Three optical units in each milk analyzer need a firm seat: a photodiode, an objective in its barrel, and an infrared source. Each has a cylindrical body 19.96 mm in diameter, straight for at least 20 mm, and weighs under 50 g. Each must slide along its axis for focusing and then stay put through transport.

Take the box floor under the beam as datum. The beam runs 25 mm above it. The floor has two M3 threads, 6 mm deep or more, 19 mm to either side of the beam on a line square to it. The lowest lid leaves 49 mm above the floor. Stray reflections spoil the readings. We need 180 a year.

One holder serves all three units, since body, beam height and floor threads are the same. At 180 a year it is milled from 6061 aluminium and bored from its face.

The foot is 46 x 12 mm and 6 mm thick, so an M3 x 12 screw reaches 6 mm into the floor. The upright is 28 mm wide. That leaves 4 mm of metal beside the bore, and lets the 5.5 mm screw heads clear it by about 2 mm.

The bore is 20 mm H7, right through the 12 mm depth, so the body slides with 0.04 mm of play. An M3 set screw from the top goes through 5 mm of metal and locks it. The top is 40 mm above the floor, 9 mm under the lid. Black anodising keeps reflections down.

The model, in CadQuery:

```python
"""Optic holder."""

import cadquery as cq

CLEAR = {2: 2.4, 2.5: 2.9, 3: 3.4, 4: 4.5, 5: 5.5, 6: 6.6}
LEAD_IN = 0.5

BEAM = 25
BARREL_D = 20
HOLDER_T = 12
HOLDER_HOLES = [(-38 / 2, 0), (38 / 2, 0)]


def pedestal(foot, w, h, depth):
    """An upright w wide on a foot 6 high."""
    points = [(-foot / 2, 0), (foot / 2, 0), (foot / 2, 6), (w / 2, 6), (w / 2, h), (-w / 2, h), (-w / 2, 6), (-foot / 2, 6)]
    return cq.Workplane("XZ").polyline(points).close().extrude(depth / 2, both=True)


def make_optic_holder():
    return (
        pedestal(46, 28, BEAM + 15, HOLDER_T)
        # barrel seat, with its lead-in at the back
        .copyWorkplane(cq.Workplane("XZ", origin=(0, -HOLDER_T / 2, BEAM)))
        .hole(BARREL_D)
        .faces(">Y").edges("%CIRCLE").chamfer(LEAD_IN)
        # M3 clearance holes in the foot
        .copyWorkplane(cq.Workplane("XY", origin=(0, 0, 6)))
        .pushPoints(HOLDER_HOLES)
        .hole(CLEAR[3], 6)
        # M3 thread from the top into the seat
        .copyWorkplane(cq.Workplane("XY", origin=(0, 0, BEAM + 15)))
        .pushPoints([(0, 0)])
        .hole(3, 5.5)
    )


result = make_optic_holder()
```
